We need the foot of a small hand-guided arm: it screws to a bench with four M4 screws, carries the first joint's servo and leaves room for a circuit board. 200 a year, indoors.

Datum: bench surface, on the vertical joint axis. The servo case is 20 x 34 x 23 high with its top face 31 up; the axis lies 9.5 from one short end, and the long end points toward the board. Its back has four holes for 2 mm screws on 16 x 30, and two cable sockets 10 from the axis toward the long end, 8 to each side. Each socket is also open at the case's long side, so that a plug lifted off its pins can leave sideways. Plugs need 10.5 x 4.8 to pass.

The board's carrier is 52 x 42, centred 138.5 from the axis. It is held by two 2.6 mm tapping screws, 21 apart and 132.5 from the axis. One three-wire lead runs from board to servo, and another leaves sideways for the arm. The arm can tip the servo with 0.93 N m. Bench space is 100 x 250.

Plate and pedestal are one PLA print, flat on the bed, so there is no joint where the arm tips the base. The plate is 80 x 200 x 9, with 5 mm holes on 65 x 185 for the M4 screws.

The servo drops into a seat with 0.3 mm of room. Four screws come up from below through 4.4 mm counterbores that leave 2.5 mm under the case. The pedestal is 26 x 40 outside and braced by six triangular ribs. Between the side ribs it stays open, so the second lead can leave there.

The board's lead drops through a 20 x 11 window and runs in a channel 9 wide and 3.5 deep under the plate, where the bench covers it. The cost is that the base must come off the bench to change that lead. The carrier's screws use two of sixteen 2.2 mm holes on a 21 x 24 grid.

CAD program (build123d, mm):

```python
"""Base."""

from build123d import *

OVER = Rot(180, 0, 0)
SHOULDER_HEIGHT = 167
UPPER_ARM = 158
ELBOW_OFFSET = 41
FOREARM = 192
WRIST_OFFSET = 44
SERVO_W, SERVO_L, SERVO_H = 20, 34, 23
SERVO_NEAR = 9.5
SERVO_FAR = SERVO_L - SERVO_NEAR
SERVO_MID = SERVO_L / 2 - SERVO_NEAR
CASE_PITCH_X, CASE_PITCH_Y = 30, 16
NEAR_HOLES = [(SERVO_MID - CASE_PITCH_X / 2, s * CASE_PITCH_Y / 2) for s in (1, -1)]
FAR_HOLES = [(SERVO_MID + CASE_PITCH_X / 2, s * CASE_PITCH_Y / 2) for s in (1, -1)]
HORN_H = 3
SOCKET_X = 10
SOCKET_Y = 8
PLUG_WAY_L, PLUG_WAY_W = 10.5, 4.8  # where a plug is drawn out through a print
SEAT_PLAY = 0.3
LEAD_IN = 0.5
SCREW_CLEAR, DRIVER_HOLE = 2.3, 4.4
FLANGE_T = 2.5
PLATE_W, PLATE_T, PLATE_R = 80, 9, 5
PLATE_BACK, PLATE_FRONT = 25.5, -174.5
BOLT_D, BOLT_EDGE = 5, 7.5  # for four M4 screws into the bench
GRID_D, GRID_X, GRID_Y, GRID_FIRST = 2.2, 21, 24, -84.5
WINDOW_W, WINDOW_L, WINDOW_Y = 20, 11, -64
PEDESTAL_TOP, PEDESTAL_WALL = 31, 3
RIB_T, SPINE_RIB_T, RIB_ROOT_R, RIB_Y, FRONT_RIB_END = 4, 5, 1.2, (1, -19.5), -44
CHANNEL_W, CHANNEL_H = 9, 3.5
LEAD_EXIT_X, LEAD_EXIT_FLOOR = -24, 5
COLUMN_AXIS = SHOULDER_HEIGHT - PEDESTAL_TOP - HORN_H
FLUTED_Y = 28
SERVO_3_FACE = 94
ELBOW_AXIS = UPPER_ARM - SERVO_3_FACE - HORN_H
BLOCK_HALF = 14
SERVO_5_FACE = 73.5
WRIST_AXIS = FOREARM - SERVO_5_FACE - HORN_H
WRIST_DROP = 28
TRIGGER_X, TRIGGER_Z, SERVO_8_FACE = -15, -23.5, 7


def frame(origin, x_dir, z_dir):
    return Plane(origin=origin, x_dir=x_dir, z_dir=z_dir).location


def across(y):
    """A sketch plane with the link's x and z, at that y. It faces -y."""
    return Plane.XZ.offset(-y)


def box(x, y, z, mode=Mode.ADD):
    """A block between the given limits, in the part that is being built."""
    corner, size = [min(v) for v in (x, y, z)], [abs(v[1] - v[0]) for v in (x, y, z)]
    add(Solid.make_box(*size, Plane(origin=corner)), mode=mode)


SERVO_IN = {1: frame((0, 0, PEDESTAL_TOP), (0, -1, 0), (0, 0, 1)),
            2: frame((0, -SERVO_H / 2, COLUMN_AXIS), (0, 0, -1), (0, -1, 0)),
            3: frame((0, 0, SERVO_3_FACE), (0, 1, 0), (0, 0, 1)),
            4: frame((ELBOW_OFFSET, -SERVO_H / 2, ELBOW_AXIS), (0, 0, -1), (0, -1, 0)),
            5: frame((-ELBOW_OFFSET, 0, SERVO_5_FACE), (1, 0, 0), (0, 0, 1)),
            6: frame((0, SERVO_H / 2, WRIST_AXIS), (0, 0, -1), (0, 1, 0)),
            7: frame((WRIST_OFFSET, 0, -WRIST_DROP - SERVO_H), (1, 0, 0), (0, 0, -1)),
            8: frame((TRIGGER_X, SERVO_8_FACE, TRIGGER_Z), (1, 0, 0), (0, 1, 0))}


def back_seats(servo, holes, grip):
    return [servo * Pos(x, y, -SERVO_H - grip) * OVER for x, y in holes]


def side_seats(servo, half):
    """Two screws into each face of a servo's far end, through walls that stand half apart from its middle."""
    grip = half - SERVO_H / 2
    return [servo * Pos(x, y, grip) for x, y in FAR_HOLES] + back_seats(servo, FAR_HOLES, grip)


CASE_SEATS = {1: back_seats(SERVO_IN[1], NEAR_HOLES + FAR_HOLES, FLANGE_T),
              2: side_seats(SERVO_IN[2], FLUTED_Y / 2),
              3: back_seats(SERVO_IN[3], NEAR_HOLES + FAR_HOLES, FLANGE_T),
              4: side_seats(SERVO_IN[4], BLOCK_HALF),
              5: back_seats(SERVO_IN[5], NEAR_HOLES + FAR_HOLES, FLANGE_T),
              6: side_seats(SERVO_IN[6], FLUTED_Y / 2),
              7: back_seats(SERVO_IN[7], NEAR_HOLES + FAR_HOLES, FLANGE_T),
              8: back_seats(SERVO_IN[8], NEAR_HOLES + FAR_HOLES, FLANGE_T)}


def screw_holes(seats, grip, reach=0):
    """Clearance holes under the seats, and the way for head and driver above them."""
    for seat in seats:
        add(seat * Pos(0, 0, -grip - 0.1) * Solid.make_cylinder(SCREW_CLEAR / 2, grip + 0.2), mode=Mode.SUBTRACT)
        if reach:
            add(seat * Solid.make_cylinder(DRIVER_HOLE / 2, reach), mode=Mode.SUBTRACT)


def flared_mouth(x, y, z, way=1):
    """The lead-in round the mouth of a servo's seat, which opens at height z."""
    with BuildPart() as mouth:
        with BuildSketch(Plane.XY.offset(z - way * LEAD_IN)):
            with Locations((sum(x) / 2, sum(y) / 2)):
                Rectangle(x[1] - x[0], y[1] - y[0])
        with BuildSketch(Plane.XY.offset(z)):
            with Locations((sum(x) / 2, sum(y) / 2)):
                Rectangle(x[1] - x[0] + 2 * LEAD_IN, y[1] - y[0] + 2 * LEAD_IN)
        loft()
    return mouth.part


half = SERVO_W / 2 + SEAT_PLAY / 2
seat_x, seat_y = (-half, half), (-SERVO_FAR - SEAT_PLAY / 2, SERVO_NEAR + SEAT_PLAY / 2)
floor, wall = PEDESTAL_TOP - SERVO_H, SERVO_W / 2 + PEDESTAL_WALL
lead_y = (-SOCKET_X - PLUG_WAY_L / 2, -SOCKET_X + PLUG_WAY_L / 2)
front, back, side, end = -SERVO_FAR - PEDESTAL_WALL, SERVO_NEAR + PEDESTAL_WALL, PLATE_W / 2 - 0.5, PLATE_BACK - 0.5
with BuildPart() as pedestal:  # two sockets with six triangular ribs; the servo's sides and plugs lie open between them
    with BuildSketch(Plane.XY.offset(PLATE_T)) as plan:
        with Locations((0, (front + back) / 2)):
            Rectangle(2 * wall, back - front)
        with Locations(*[(0, y) for y in RIB_Y]):
            Rectangle(PLATE_W, RIB_T)
        with Locations((0, (FRONT_RIB_END + end) / 2)):
            Rectangle(SPINE_RIB_T, end - FRONT_RIB_END + 1)
        fillet(plan.vertices().filter_by(lambda v: (abs(v.X) < wall + 0.1 and front + 0.1 < v.Y < back - 0.1) or (abs(v.X) < wall - 0.1 and front - 0.1 < v.Y < back + 0.1)), RIB_ROOT_R)
    extrude(amount=PEDESTAL_TOP - PLATE_T)
    with BuildSketch(across(0)):
        Polygon((-side, PLATE_T), (side, PLATE_T), (wall + RIB_ROOT_R, PEDESTAL_TOP), (-wall - RIB_ROOT_R, PEDESTAL_TOP), align=None)
    extrude(amount=-PLATE_FRONT, both=True, mode=Mode.INTERSECT)
    with BuildSketch(Plane.YZ):
        Polygon((FRONT_RIB_END, PLATE_T), (end, PLATE_T), (back + RIB_ROOT_R, PEDESTAL_TOP), (front - RIB_ROOT_R, PEDESTAL_TOP), align=None)
    extrude(amount=PLATE_W, both=True, mode=Mode.INTERSECT)
    box((-PLATE_W / 2, PLATE_W / 2), (RIB_Y[1] + RIB_T / 2, RIB_Y[0] - RIB_T / 2), (PLATE_T, PEDESTAL_TOP), Mode.SUBTRACT)
with BuildPart() as base:
    with BuildSketch():
        with Locations((0, (PLATE_BACK + PLATE_FRONT) / 2)):
            RectangleRounded(PLATE_W, PLATE_BACK - PLATE_FRONT, PLATE_R)
    extrude(amount=PLATE_T)
    chamfer(base.edges().group_by(Axis.Z)[0] + base.edges().group_by(Axis.Z)[-1], 0.4)
    add(pedestal.part)
    box(seat_x, seat_y, (floor, PEDESTAL_TOP), Mode.SUBTRACT)
    add(flared_mouth(seat_x, seat_y, PEDESTAL_TOP), mode=Mode.SUBTRACT)
    with BuildSketch():
        with Locations((0, (PLATE_BACK + PLATE_FRONT) / 2)):
            with GridLocations(PLATE_W - 2 * BOLT_EDGE, PLATE_BACK - PLATE_FRONT - 2 * BOLT_EDGE, 2, 2):
                Circle(BOLT_D / 2)
        with Locations((0, GRID_FIRST - 1.5 * GRID_Y)):
            with GridLocations(GRID_X, GRID_Y, 4, 4):
                Circle(GRID_D / 2)
        with Locations((0, WINDOW_Y)):
            RectangleRounded(WINDOW_W, WINDOW_L, 2)
    extrude(amount=PLATE_T, mode=Mode.SUBTRACT)
    # the first lead runs under the plate from the window to the servo's back
    box((-CHANNEL_W / 2, CHANNEL_W / 2), (WINDOW_Y, lead_y[0]), (0, CHANNEL_H), Mode.SUBTRACT)
    box((-CHANNEL_W / 2, SOCKET_Y + PLUG_WAY_W / 2), (lead_y[0] - 3.5, lead_y[1]), (0, floor), Mode.SUBTRACT)
    # the second lead leaves between two ribs
    box((LEAD_EXIT_X, -SOCKET_Y + PLUG_WAY_W / 2), lead_y, (LEAD_EXIT_FLOOR, PLATE_T), Mode.SUBTRACT)
    screw_holes(CASE_SEATS[1], FLANGE_T, floor)

result = base.part
```
